Lower case of a child's indoor floor robot, 50,000 a year; millimetres from the floor under the marker, x left, y back, z up. Its walls, 88 apart and 44.5 back, rise from z 8 to the upper case at z 49.5 and frame two 56.4×16.4 panels (z 24), a 20 mm rear window above z 43, USB-C ports (x ±9, z 21.2) and a flap's 2 mm tether (x −18). It takes wheels 40.7 across (x ±28–35.6, z 20), a 13.8 mm tube foot, 10 mm balls at y ±29, the rear under a 12.4 mm sprung pad rising 1.5, a 20 mm speaker (−19, 27), a 12×2.9 socket up through the floor (14, −32.8), two drive carriers whose 1.6 mm plates stand on the floor (x 16–17.6, y −11.6 to 29.6, and the same turned half round), screws at (±36, ±36) z 41.5, (±11, ±7.3) z 15, (±24, 39) z 18, (0, 19.5), (0, 38.5) and (±11, −27.3), and 110 N coming down the tube and a 12.4 mm strut at y −31.6.

One moulding has to locate nearly everything, so the positions don't add up through several pieces. ABS is tough and holds self-tapping screws. The floor is 1.8 mm thick, and the walls grow from 1.8 to 2.2 mm downward with the 0.6° draft inside; the outside is straight, so slides form its whole sides and back, with the windows and ports.

The strut's load lands on a seat over the front ball, where a 1.8 mm dome passes it straight to the ball. The tube's shoulder rests on the floor round a 14 mm hole. Over the rear ball a stepped tower guides the pad, stops it after 1.5 mm and seats its spring.

The four corner screws run up hollow wells, 7.4 mm outside, with the heads seated at z 39.7, so short screws reach the upper case. The other screws enter cored bosses. A ring centres the speaker over five slots, with 0.1 mm all round, and glue holds it. Because the one rear ball can't support the corners beside it, two skids end 2.5 mm above the floor there, and the near one lands when someone presses on a rear corner.

CAD program (CadQuery, mm):

```python
"""Shell."""

import math
import cadquery as cq

DRAFT = 0.6
SLOPE = math.tan(math.radians(DRAFT))
GAP = 0.1  # between mouldings that lie side by side
LEAD = 0.3  # lead-in chamfers
PLAY = 0.2  # round what floats: wheel ends, balls and pegs
HALF = 44
FRONT = -44.5
BACK = 44.5
UNDER = 8
TOP = 55.5
BEVEL_DEEP = 6
BEND_R = 13
CORNER_R = 8.5
EDGE_R = 1.5
SEAM_Z = TOP - BEVEL_DEEP
SEAM_Y = FRONT + BEVEL_DEEP
SHELL_WALL = 1.8
FLOOR = UNDER + SHELL_WALL
LEDGE_DEEP = 3.6
RIM_IN = 40.7
PITCH = 8
QUARTERS = [(1, 1), (-1, 1), (-1, -1), (1, -1)]
PILOT = 1.6
BOSS = 4.4
CASE_CLEAR = 2.5
CASE_AT = 36
CASE_SCREWS = [(s * CASE_AT, t * CASE_AT) for s, t in QUARTERS]
WELL_D, WELL_BORE, WELL_TOP = 7.4, 5.2, 41.5
WELL_SEAT = WELL_TOP - SHELL_WALL
TUBE_FOOT_D = 13.8
WINDOW_HALF = 10
WINDOW_FOOT = 43
PORT_X, PORT_W, PORT_H, PORT_SINK = 9, 8.94, 3.26, 1  # USB Type-C receptacles
PORT_RECESS_W = 13
PORT_RECESS_H = 7.2
TETHER_X = -18
TETHER_D = 2
AXLE_Z = 20
PANEL_W, PANEL_H, PANEL_R = 56.4, 16.4, 4.2
PANEL_Z = AXLE_Z + PITCH / 2
TYRE_TO = 35.6
MODULE = 0.6
TEETH = 30
WEB = 1.6
MOTOR_Y = MODULE * TEETH
MOTOR_X = 16  # face of the gearbox
CARRIER_SIDE = 11.6
THIN = 1.4
FOOT_Z, FEET = 15, [(11, -7.3), (11, 7.3)]
SLOT_FROM, SLOT_HALF = 25, 18.2  # the wheel's opening in the floor
BALL_D, FRONT_BALL, REAR_BALL = 10, -29, 29
BALL_LIFT, PAD_STROKE = 0.1, 1.5  # each ball's free lift, small because the tyres grow on their rims; the rear one then meets a sprung pad
SEAT_R = BALL_D / 2 + PLAY
DOME_Z = BALL_D + BALL_LIFT - SEAT_R
PAD_D = 6.2
TOWER_ROOF = 16.2
PAD_FLANGE_D, PAD_FLANGE_TOP = 12.4, 9.2  # it rests on the cage, so the spring takes no load off the tyres on a flat floor
COIL_D = 4.2
CAGE_EAR = 9.5
CAGE_SCREWS = [(0, REAR_BALL - CAGE_EAR), (0, REAR_BALL + CAGE_EAR)]
SKID_X, SKID_Y, SKID_FOOT = 29.5, 38.5, 2.5  # the near one lands when a rear corner is pressed
SHROUD_SCREWS = [(-11, -27.3), (11, -27.3)]
SPEAKER_AT = (-19, 27)
SPEAKER_D = 20
SPEAKER_RIM = 1.6
SPEAKER_SEAT = FLOOR + 1
STRUT_Y = -31.6
STRUT_W = 12.4
STRUT_T = 2
STRUT_FOOT = 12
BOARD_T, FLOOR_BOARD_T = 1.6, 1
REAR_Z = 18
REAR_EDGE = 42.2
REAR_TOP = REAR_Z + BOARD_T
REAR_SCREWS = [(-24, 39), (24, 39)]
PORT_Z = REAR_TOP + PORT_H / 2
FLOOR_BOARD_Z = 5.4  # the line sensors' faces lie 3.7 above the paper
FLOOR_BOARD_TOP = FLOOR_BOARD_Z + FLOOR_BOARD_T
SH10 = (10, 1, 12, 2.9, 4.25, 11, 2.8, 5)  # JST SH
FLOOR_SOCKET_AT = (14, -32.8)


def block(x0, x1, y0, y1, z0, z1):
    """A box between the given limits."""
    middle = ((x0 + x1) / 2, (y0 + y1) / 2, (z0 + z1) / 2)
    return cq.Workplane("XY", origin=middle).box(abs(x1 - x0), abs(y1 - y0), abs(z1 - z0))


def patch(x, y, w, h, z0, z1):
    """A box centred on (x, y), between two heights."""
    return block(x - w / 2, x + w / 2, y - h / 2, y + h / 2, z0, z1)


def turned(profile, places=((0, 0),)):
    """Revolves a profile of (radius, height) about the vertical, at each place."""
    plain = cq.Workplane("XZ").polyline(profile).close().revolve(360, (0, 0, 0), (0, 1, 0)).val()
    return cq.Workplane("XY").pushPoints(places).eachpoint(lambda loc: plain.moved(loc))


def post(d, start, end, places):
    """Round posts or cored holes, d across at start."""
    return turned([(0, start), (d / 2, start), (d / 2 - SLOPE * abs(end - start), end), (0, end)], places)


def pilot(d, start, end, places):
    """Cored holes for screws that form their own thread, d across at half depth."""
    taper = SLOPE * abs(end - start) / 2
    return turned([(0, start), (d / 2 + LEAD, start), (d / 2 + taper, start + math.copysign(LEAD, end - start)), (d / 2 - taper, end), (0, end)], places)


def both_drives(places):
    return [(s * x, s * y) for s in (1, -1) for x, y in places]


def shell_room():
    front, back = FRONT - 6, BACK - SHELL_WALL
    outline = cq.Sketch().rect(2 * (HALF - SHELL_WALL), back - front).vertices(">Y").fillet(CORNER_R - SHELL_WALL)
    return (
        cq.Workplane("XY", origin=(0, (front + back) / 2, SEAM_Z))
        .placeSketch(outline)
        .extrude(SEAM_Z - FLOOR, taper=DRAFT)
        .mirror("XY", (0, 0, SEAM_Z))
        .faces("<Z").edges().fillet(0.9)
    )


shell = (
    block(-HALF, HALF, SEAM_Y, BACK, UNDER, SEAM_Z)
    .edges("|Z and >Y").fillet(CORNER_R)
    .faces("<Z").edges("not <Y").fillet(EDGE_R)
    .faces("<Y").edges(">Z").fillet(BEND_R - BEVEL_DEEP)
    .cut(shell_room())
)

# the room inside the rim's frame round the face, seen from above
side_x = HALF - SHELL_WALL - 2 * GAP
half = [(RIM_IN - GAP, FRONT + LEDGE_DEEP + GAP), (side_x, SEAM_Y), (side_x, SEAM_Y + 1)]
behind_frame = half + [(-x, y) for x, y in reversed(half)]
shell = shell.union(cq.Workplane("XY", origin=(0, 0, UNDER)).polyline(behind_frame).close().extrude(SHELL_WALL))

# windows for the side panels, notch for the rear window
panel_w, panel_h = PANEL_W + 2 * GAP, PANEL_H + 2 * GAP
shell = shell.cut(
    block(-HALF, HALF, -panel_w / 2, panel_w / 2, PANEL_Z - panel_h / 2, PANEL_Z + panel_h / 2)
    .edges("|X").fillet(PANEL_R + GAP)
)
shell = shell.cut(block(-WINDOW_HALF - GAP, WINDOW_HALF + GAP, BACK - 3, BACK, WINDOW_FOOT, TOP))

# Type-C openings, recesses for the plugs' bodies and the flap's tether
ports = cq.Workplane("XZ", origin=(0, BACK, PORT_Z))
shell = shell.cut(ports.pushPoints([(-PORT_X, 0), (PORT_X, 0)]).slot2D(PORT_W + 0.4, PORT_H + 0.4).extrude(3))
for x0, x1 in ((PORT_X - PORT_RECESS_W / 2, PORT_X + PORT_RECESS_W / 2), (TETHER_X - 3, PORT_RECESS_W / 2 - PORT_X)):
    shell = shell.cut(
        block(x0, x1, BACK - PORT_SINK, BACK, PORT_Z - PORT_RECESS_H / 2, PORT_Z + PORT_RECESS_H / 2)
        .edges("|Y").fillet(2)
    )
shell = shell.cut(cq.Workplane("XZ", origin=(TETHER_X, BACK, PORT_Z)).circle(TETHER_D / 2).extrude(3))

# wells for the case screws
shell = (
    shell.union(post(WELL_D, FLOOR, WELL_TOP, CASE_SCREWS))
    .cut(post(WELL_BORE, UNDER, WELL_SEAT, CASE_SCREWS))
    .cut(cq.Workplane("XY", origin=(0, 0, WELL_SEAT)).pushPoints(CASE_SCREWS).circle(CASE_CLEAR / 2).extrude(WELL_TOP - WELL_SEAT))
)

# a dome over the front ball with a seat for the deck's strut, and a tower for the rear one's pad and spring
dome = (
    cq.Workplane("XY", origin=(0, FRONT_BALL, DOME_Z))
    .sphere(SEAT_R + SHELL_WALL)
    .intersect(block(-HALF, HALF, FRONT, BACK, UNDER + 1, TOP))
)
shell = (
    shell.union(dome)
    .union(patch(0, STRUT_Y, STRUT_W, STRUT_T, FLOOR, STRUT_FOOT))
    .cut(cq.Workplane("XY", origin=(0, FRONT_BALL, DOME_Z)).sphere(SEAT_R))
)
tower, bore, skirt, stop, roof = [(0, REAR_BALL)], PAD_D / 2 + GAP, PAD_FLANGE_D / 2 + GAP, PAD_FLANGE_TOP + PAD_STROKE, TOWER_ROOF + THIN
shell = shell.union(turned([
    (0, FLOOR), (skirt + WEB, FLOOR), (skirt + WEB - 0.05, stop + 1), (bore + WEB, stop + 3.8),
    (bore + WEB - 0.05, roof), (0, roof),
], tower))
shell = shell.cut(turned([
    (0, UNDER), (skirt + 0.04, UNDER), (skirt, stop), (skirt - 1, stop), (bore + 0.03, stop + 2.2),
    (bore, TOWER_ROOF - 1), (COIL_D / 2 + 0.4, TOWER_ROOF - 0.8), (COIL_D / 2 + GAP, TOWER_ROOF), (0, TOWER_ROOF),
], tower))

# skids under the rear corners
skid_root = cq.Sketch().rect(2, 11).vertices().fillet(0.6)
skid_tip = cq.Sketch().rect(1.6, 2.6).vertices().fillet(0.6)
for s in (-1, 1):
    shell = shell.union(
        cq.Workplane("XY", origin=(s * SKID_X, SKID_Y, SKID_FOOT))
        .placeSketch(skid_tip, skid_root.moved(cq.Location(cq.Vector(0, -1.5, UNDER - SKID_FOOT))))
        .loft(ruled=True)
    )

# seat and grille of the speaker
rim_r = SPEAKER_D / 2 + GAP
shell = shell.union(turned([
    (rim_r - SPEAKER_RIM - GAP, FLOOR), (rim_r + WEB, FLOOR), (rim_r + WEB, SPEAKER_SEAT + 1.2),
    (rim_r + 0.2, SPEAKER_SEAT + 1.2), (rim_r, SPEAKER_SEAT + 1), (rim_r, SPEAKER_SEAT),
    (rim_r - SPEAKER_RIM - GAP, SPEAKER_SEAT),
], [SPEAKER_AT]))
for step, long in ((-2, 9), (-1, 14), (0, 15.5), (1, 14), (2, 9)):
    shell = shell.cut(
        cq.Workplane("XY", origin=(SPEAKER_AT[0] + 3 * step, SPEAKER_AT[1], UNDER))
        .slot2D(long, 1.6, 90)
        .extrude(SHELL_WALL)
    )

# bosses for carriers, rear board, ball cage and shroud
for places, top in ((both_drives(FEET), FOOT_Z), (REAR_SCREWS, REAR_Z)):
    shell = shell.union(post(BOSS + 0.1, FLOOR, top, places)).cut(pilot(PILOT, top, FLOOR, places))
shell = shell.union(post(BOSS, UNDER, FLOOR_BOARD_TOP, SHROUD_SCREWS))
for places, start in ((CAGE_SCREWS, UNDER), (SHROUD_SCREWS, FLOOR_BOARD_TOP)):
    shell = shell.union(post(BOSS, FLOOR, UNDER + 5, places)).cut(pilot(PILOT, start, UNDER + 5, places))
# rest under the ports
shell = shell.union(
    cq.Workplane("XY", origin=(0, REAR_EDGE - 0.5, FLOOR)).rect(WEB, 2.6).extrude(REAR_Z - FLOOR, taper=DRAFT)
)

# openings for wheels, marker tube and the floor board's socket; guides and stop of each carrier
for s in (-1, 1):
    shell = shell.cut(
        block(s * SLOT_FROM, s * (TYRE_TO + 1), -SLOT_HALF, SLOT_HALF, UNDER, FLOOR).edges("|Z").fillet(2)
    )
    stop = MOTOR_X + WEB
    shell = shell.union(
        block(s * stop, s * (stop + WEB), s * (MOTOR_Y / 2 - 2.5), s * (MOTOR_Y / 2 + 2.5), FLOOR, FLOOR + 2.5)
    )
    for y in (-CARRIER_SIDE - GAP - WEB / 2, MOTOR_Y + CARRIER_SIDE + GAP + WEB / 2):
        shell = shell.union(patch(s * (MOTOR_X + 4), s * y, 6, WEB, FLOOR, FLOOR + 2))
tube_r = TUBE_FOOT_D / 2 + GAP
shell = shell.cut(turned([(0, FLOOR), (tube_r + 0.5, FLOOR), (tube_r, FLOOR - 0.5), (tube_r, UNDER), (0, UNDER)]))
shell = shell.cut(
    patch(*FLOOR_SOCKET_AT, SH10[2] + 2.2, SH10[3] + 1.5, UNDER, FLOOR).edges("|Z").fillet(0.8)
)

result = shell
```
